A toy robot has a turning dart drum in its chest, and this piece is the glowing ring round it. Take the drum's axis and the rear face of the chest plate's ledge as datum. The ledge has an opening of 46.3 mm, with a recess of 49 mm behind it, and its bezel stands 3 mm forward. The drum is 31.7 mm across here, reaches 2.6 mm in front of the ledge and must never rub. Three 3 mm LEDs with 3.8 mm flanges, 4.2 mm long ahead of the flange, enter from behind at equal angles and should light the whole ring. Children will press on it with their thumbs, and it must not come out forward. We need 100,000 a year.

The ring has to pass light and take knocks, so it is injection moulded in translucent polycarbonate.

- **Fit:** the rim is 46 mm across in the 46.3 mm opening. The 32.6 mm bore leaves about 0.45 mm round the drum.
- **Retention:** a flange 48.6 mm across and 1.3 mm thick sits behind the ledge, so the ring cannot be pulled out forward. Glue stops it from falling back. A thumb pushes it that way too, and only the glue bears this: 100 N on one side of the ring pulls with about 1.6 MPa there on the 168 mm² where flange and ledge overlap. A structural glue run all round holds that; a few dots would not.
- **Section:** a solid ring would be 6.7 mm wide and would sink as it cooled. A channel from behind leaves side walls of 1.2 to 1.4 mm and a front of about 1.8 mm. The corners where these walls meet the front have a radius of 0.5 mm inside, because knocks can start cracks in polycarbonate at a sharp corner.
- **Lamps:** three sockets, 5.4 mm outside, stand in the channel on a radius of 19.2 mm. Their bores are 4.7 mm deep, so the LEDs seat on their flanges and not on their tips.
- **Gate:** the flange has a flat 0.55 mm deep, where the gate's mark stays clear of the recess.

The part in FreeCAD (millimetres):

```python
"""Chest ring. The drum's axis is the Y axis and the front is toward -Y; the rear face of the ledge lies at y = -42."""

import math
import FreeCAD as App
import Part
from FreeCAD import Vector

GATE_FLAT = 0.55
TIGHT = 0.5  # radius of inside corners where there is little room
Y = Vector(0, 1, 0)


def peg(at, h0, h1, d, draft=0):
    """A round of d at h0 that grows by its draft toward h1; heights run toward the front."""
    length = abs(h1 - h0)
    way = Y if h1 < h0 else -Y
    return Part.makeCone(d / 2, d / 2 + length * math.tan(math.radians(draft)), length, Vector(at[0], -h0, at[1]), way)


def polar(r, degrees):
    return r * math.cos(math.radians(degrees)), r * math.sin(math.radians(degrees))


RING_SEAT, RING_D = 42, 46
RING_LAMPS, RING_LAMP_SEAT, RING_FLANGE_R = [polar(19.2, a) for a in (90, 210, 330)], 39, 24.3

# (radius, height) in the plane through the top lamp
profile = [(16.3, 41), (17.5, 41), (17.6, 43.8), (21.6, 43.6), (21.7, 40.7), (RING_FLANGE_R, 40.7),
           (RING_FLANGE_R, RING_SEAT), (RING_D / 2, RING_SEAT), (RING_D / 2 - 0.05, 44.7),
           (21.5, 45.4), (17.4, 45.6), (16.35, 44.9)]
points = [Vector(0, -h, r) for r, h in profile]
ring = Part.Face(Part.makePolygon(points + points[:1])).revolve(Vector(0, 0, 0), -Y, 360)

corners = [e for e in ring.Edges if isinstance(e.Curve, Part.Circle) and round(e.Curve.Radius, 1) in (17.6, 21.6)]
ring = ring.makeFillet(TIGHT, corners)  # where the channel's walls meet the front

ring = ring.multiFuse([peg(at, RING_LAMP_SEAT, 44.2, 5.4, 0.6) for at in RING_LAMPS])  # lamp sockets

for at in RING_LAMPS:
    ring = ring.cut(peg(at, 43.7, RING_LAMP_SEAT - 1, 3.05, 0.6))
ring = ring.cut(Part.makeBox(14, 3, GATE_FLAT - RING_FLANGE_R + 25, Vector(-7, -43, -25)))

result = ring.removeSplitter()
Part.show(result)
```
